- Sliding post that carries one side of a workbench top; 60,000 a year (two per bench).
- Datum: the tilt pivot's axis, an M8 bolt running sideways. Distances are downward.
- At 54 mm, sideways: a tilt pin of 10.3 mm, and opposite it a weld nut's 10.4 mm collar.
- At 44.5 and 63.5 mm: M6 bolts from the front, each in a 9 mm spacer that bears on the inside of the rear wall.
- Guide: 23 mm square bore, 443 mm long. Its top is 101 mm down at the lowest setting and 419 mm at the highest; there are seven settings, 53 mm apart.
- A 5 mm thick hook enters from behind, 303 mm down at middle height. Its nose is about 7 mm high, with a 3.5 mm barb above that must pass the wall.
- A 3.5 mm tapping screw behind, 504 mm down and 4.5 mm off centre, stops the lift.
- Load: 110 Nm of forward bending and 490 N down; twice that if the whole load stands over one post. Damp garage.

A 22.2 mm square tube leaves 0.8 mm of play in the guide. It is S460MH, sawn, drilled and laser cut, and zinc plated because it slides.

Seven windows in the rear wall set the heights. Each is 11 × 26 mm with 3 mm corners: wide for a 5 mm hook, and tall enough for the nose and barb to drop in while the top is still moving. The top edges lie 144 to 462 mm below the pivot, with 27 mm of wall between windows.

A window is also the weak section. With 2 mm walls about 600 mm³ is left: 110 Nm gives 183 MPa, and twice that, when the whole load stands over one post, gives 367 MPa. That would bend S235 for good, and S355 is still 12 MPa short. So the post is of S460MH, whose yield of 460 MPa is 1.25 times the stress. The tube is rolled to order, about 34 km a year.

The post ends 548 mm below the pivot. At the highest setting 129 mm is still in the guide, which turns 110 Nm into side forces of about 850 N.

The cross bolts' holes are 9.5 mm in front, to let the spacers in, and 6.6 mm behind, to stop them. The tilt pin and the nut's collar share a 10.5 mm cross hole. The stop's tapping screw has a 3 mm pilot hole, as 2.8 mm would make it hard to drive through 2 mm of this steel.

The part in CadQuery (millimetres):

```python
"""Post, of S460MH. z is the height above the floor at the middle setting, with the tilt pivot at z = 788; the front is toward -Y."""

import cadquery as cq

SIDES = (-1, 1)
M6_HOLE, M8_HOLE = 6.6, 8.5
WELD_HOLE = 10.5
SPACER_HOLE = 9.5
ROD_Z = 520
POST, POST_WALL, POST_R, POST_BOTTOM, POST_TOP = 22.2, 2, 3, 240, 800
HEIGHT_STEP, WINDOW_W, WINDOW_H, WINDOW_R = 53, 11, 26, 3  # windows in the posts' rear walls
HOOK_SEAT = 35
WINDOW_TOPS = [ROD_Z - HOOK_SEAT + k * HEIGHT_STEP for k in range(-3, 4)]
STOP_X = 4.5
STOP_Z = 284
TILT_Z = 788
TILT_R = 54
CROSS_BOLTS = 19
INDEX_Z = TILT_Z - TILT_R
PILOT = 3.0  # for a 3.5 mm tapping screw in S460MH


def square_bar(size, radius, z0, z1):
    return (
        cq.Workplane("XY", origin=(0, 0, z0))
        .rect(size, size)
        .extrude(z1 - z0)
        .edges("|Z")
        .fillet(radius)
    )


def square_tube(size, wall, radius, z0, z1):
    return square_bar(size, radius, z0, z1).cut(
        square_bar(size - 2 * wall, radius - wall, z0, z1)
    )


CROSS_BOLTS_Z = [INDEX_Z + s * CROSS_BOLTS / 2 for s in SIDES]
POST_HOLES = [(TILT_Z, M8_HOLE), (INDEX_Z, WELD_HOLE)]

p = square_tube(POST, POST_WALL, POST_R, POST_BOTTOM, POST_TOP)

for z, d in POST_HOLES:
    p = p.cut(cq.Workplane("YZ").center(0, z).circle(d / 2).extrude(POST, both=True))

# "XZ" faces -Y, so a negative length cuts the rear wall
for d, length in ((SPACER_HOLE, POST), (M6_HOLE, -POST)):
    p = p.cut(
        cq.Workplane("XZ")
        .pushPoints([(0, z) for z in CROSS_BOLTS_Z])
        .circle(d / 2)
        .extrude(length)
    )

p = p.cut(cq.Workplane("XZ").center(STOP_X, STOP_Z).circle(PILOT / 2).extrude(-POST))

windows = (
    cq.Workplane("XZ")
    .pushPoints([(0, z - WINDOW_H / 2) for z in WINDOW_TOPS])
    .rect(WINDOW_W, WINDOW_H)
    .extrude(-POST)
    .edges("|Y")
    .fillet(WINDOW_R)
)

result = p.cut(windows)
```
